A toy robot has two AAA cells side by side in a bay. This piece joins one pole of a cell to a lead, and the same piece serves a plus and a minus pole. Heights are from the bay's floor, other sizes from its end wall.

- The cell's axis is 5.15 mm up and the lid 10.9 mm up.
- The floor is 1.4 mm thick. A slot in it, centred on the cell, runs 1.0 mm out from the wall and is 3.4 mm wide.
- At the plus pole, two shoulders 6.4 mm apart stand 0.86 mm off the wall. A cell's pip is at least 0.8 mm high. A reversed cell must not make contact.
- At the minus pole, a coil spring 3.5 mm across is soldered on at the cell's axis and presses with 4 N.
- A thin lead is soldered on below the floor.
- Current: 0.4 A, briefly 1.3 A.
- 400,000 a year.

The shoulders set the thickness. A cell that rests on them brings its pip to within 0.06 mm of the wall, so a 0.3 mm plate is sure to be touched. The flat end of a reversed cell stops 0.56 mm short of it, but only while the plate lies against the wall.

The plate is 7.4 mm wide, so that its edges run in grooves behind the shoulders, and 9.2 mm high, which leaves room under the lid and backs the whole spring. A 3.2 mm tag goes down through the slot and is folded under the floor after fitting. The plate stands on the floor and the fold keeps it from lifting out, but neither holds it against the wall. The 0.3 mm tag has 0.7 mm of play in the slot, and a lean of 5° into the bay takes up the 0.56 mm at the cell's axis, so with a 6.0 mm plate that only passes between the shoulders, a reversed cell can make contact.

The grooves are asked of the bay's designer. They run down the wall to the floor, 7.8 mm across from one to the other; in front of them the shoulders stay 6.4 mm apart. They are 0.4 mm deep from the wall at the floor, and a draft of 0.6° on both faces opens them to 0.51 mm at the cell's axis. A reversed cell then stops at least 0.86 - 0.51 = 0.35 mm short. The minus pole has no shoulders, so two ribs of the same form, with the same grooves, are asked for there to keep the plate and its spring upright. The bay has neither yet, and without the grooves this plate doesn't go in at the plus pole.

The bend has a 0.3 mm inside radius and fits within the slot's 1.0 mm. The tag runs on 4.2 mm past the bend and has a 1.0 mm hole for the lead. DC01 strip is cheap to blank and folds without cracking. Nickel plating keeps it bright and solderable.

CAD program (CadQuery, mm):

```python
"""End contact."""

import cadquery as cq

BAY_WALL = 1.4
CONTACT_T, CONTACT_W, CONTACT_H = 0.3, 7.4, 9.2  # its edges run in grooves that hold it against the wall
TAG_W = 3.2
TAG_L = 4.2
TAG_BEND = 0.3
TAG_HOLE = 1.0
TAG_EYE = 1.6


def contact():
    """The tags are folded under the bay's floor after fitting."""
    straight, r = BAY_WALL - TAG_BEND, TAG_BEND
    bend_z = CONTACT_T + r
    tip_z = bend_z + TAG_L

    plate = (
        cq.Workplane("XY")
        .box(CONTACT_W, CONTACT_H, CONTACT_T, centered=(True, False, False))
        .edges("|Z and <Y")
        .fillet(0.3)
        .edges("|Z and >Y")
        .fillet(1.5)
    )

    # through the floor, round the bend and on
    tag = (
        cq.Workplane("YZ")
        .moveTo(0, 0)
        .lineTo(-straight, 0)
        .tangentArcPoint((-BAY_WALL - CONTACT_T, bend_z), relative=False)
        .lineTo(-BAY_WALL - CONTACT_T, tip_z)
        .lineTo(-BAY_WALL, tip_z)
        .lineTo(-BAY_WALL, bend_z)
        .tangentArcPoint((-straight, CONTACT_T), relative=False)
        .lineTo(0, CONTACT_T)
        .close()
        .extrude(TAG_W / 2, both=True)
        .edges("|Y and >Z")
        .fillet(0.5)
        .faces("<Y")
        .workplane(origin=(0, 0, tip_z - TAG_EYE))
        .hole(TAG_HOLE)
    )
    return plate.union(tag)


result = contact()
```
